- Closes one side of the passage from a compost hopper's inner liner to the outlet in its front wall, so that nothing falls in behind the liner.
- Datum: the middle of the hopper's floor; x forward, z square to the floor.
- Liner's face toward the front wall: a straight slope through x 41, z 30 and x 80, z 90 mm.
- Front wall's inner face: x 105.5 at the floor, x 89.6 at z 90.
- Openings: from z 34 to 85 in the liner, about 7 to 84 in the wall.
- A slide plate, 114.5 mm wide, falls forward at 22 degrees from the liner at z 34; one cheek stands along each edge.
- Load: damp compost, a few newtons.
- 40 a year.

The cheek is a flat four-sided plate that fills the space between liner and wall. Its rear edge follows the liner's slope for a weld. Its front edge follows the wall but stays 0.2 mm clear, so the liner can be slid into the hopper with both cheeks already on it.

The top is at z 90, 5 mm above the liner's opening. The lower edge runs from z 30 at the liner to z 5.5 at the wall, just below the slide, so the slide's edge can be welded to the cheek's face and no slit is left for seed.

Compost hardly loads it, so 1.52 mm sheet is enough. Laser cutting gives the odd angles directly, and it needs no bend.

CAD program (FreeCAD, mm):

```python
"""Slide cheek. Closes the room between the liner and the hopper's front wall, beside the slide.

Drawn flat: x is the brief's x, y is the brief's z, and the sheet's thickness runs along z from 0.
"""

import math
import FreeCAD as App
import Part
from FreeCAD import Vector

THIN = 1.52


def sin(a):
    return math.sin(math.radians(a))


def cos(a):
    return math.cos(math.radians(a))


def tan(a):
    return sin(a) / cos(a)


HOPPER_SLOPE = 10  # floor and rim fall toward the outlet; the walls stand plumb
HOPPER_L = 214
SCREW_AT = (0, 46)
OUTLET_SILL = 7.5
OUTLET_TOP = 85
LINER_R = 41.5
LINER_SLOPES = (42, 57)
SILL_Z = 34


def plumb(x, z):
    """The point at a height on a wall that stands plumb on the sloping floor."""
    return x - z * tan(HOPPER_SLOPE), z


def liner_x(side, z):
    """The middle of the liner's rear (-1) or front (1) wall at a height."""
    slope = LINER_SLOPES[side > 0]
    return SCREW_AT[0] + side * (LINER_R + THIN / 2 + (z - SCREW_AT[1]) * cos(slope)) / sin(slope)


front, low, high = HOPPER_L / 2 - THIN - 0.2, SILL_Z - 4, OUTLET_TOP + 5
back = [(liner_x(1, z) + THIN / 2 / sin(LINER_SLOPES[1]), z) for z in (high, low)]
points = [Vector(x, y, 0) for x, y in (*back, plumb(front, OUTLET_SILL - 2), plumb(front, high))]
piece = Part.Face(Part.makePolygon(points + points[:1])).extrude(Vector(0, 0, THIN))

result = piece
Part.show(result)
```
